- Clamps two bearing inner rings and a spacer solid on a gearbox's input shaft, and gives the shaft seal something to run on.
- Datum: the outer bearing's inner ring face, z toward the motor.
- Shaft thread: M20 x 1. A clamp ring starts at z 7.5.
- Seal: 32 mm lip, 6 wide, standing at z 0.5 to 6.5. It is already in place when the nut goes on.
- Thrust along the shaft reaches 3.7 kN and reverses; 3,000 rpm.
- Tightened from the motor side only, inside the seal.
- Grease on one side, air on the other.
- 400 needed a year.

There is only 7.5 mm between bearing and clamp, too little for a nut and a separate seal sleeve. So the nut's rim is the seal track: 32 across and 7 thick.

At 3,000 rpm the lip rubs at π x 0.032 x 50 = 5 m/s. The nut is turned from toughened 42CrMo4, and its rim is induction hardened and ground to resist that.

The nut passes into a seal that is already fitted, so its inner end has a 30° ramp, 0.6 high, which opens the lip.

A hexagon would cut into the track. Four holes, 2.5 across and 3 deep on a 26 circle, take a face spanner from the motor side and stay clear of both thread and rim. Threadlocker holds the nut against reversing thrust and also seals the thread.

CAD program (CadQuery, mm):

```python
"""Pinion nut. Clamps the input bearings' cones on their spacer; the input seal runs on its rim."""

import math
import cadquery as cq

EDGE = 0.4  # edge break of the rim, on the motor side
SEAL_RAMP = 30  # degrees: each shaft enters its lip seal from the air side, over a polished ramp at its inner end
INPUT_OD = 47
INPUT_SEAL = (32, INPUT_OD, 6)
PINION_THREAD = 20
PINION_NUT_THICK, PINION_NUT_RAMP, PIN_CIRCLE, PIN_HOLES, PIN_HOLE = 7, 0.6, 26, 4, (2.5, 3)  # holes for a face spanner


def tan(degrees):
    return math.tan(math.radians(degrees))


rim = INPUT_SEAL[0] / 2
bore = PINION_THREAD / 2

nut = (
    cq.Workplane("XZ")
    .polyline(
        [
            (bore, 0),
            (rim - PINION_NUT_RAMP, 0),
            (rim, PINION_NUT_RAMP / tan(SEAL_RAMP)),
            (rim, PINION_NUT_THICK - EDGE),
            (rim - EDGE, PINION_NUT_THICK),
            (bore, PINION_NUT_THICK),
        ]
    )
    .close()
    .revolve(360, (0, 0, 0), (0, 1, 0))
    .faces(">Z")
    .workplane(origin=(0, 0, 0))
    .polarArray(PIN_CIRCLE / 2, 0, 360, PIN_HOLES)
    .hole(*PIN_HOLE)
)

result = nut
```
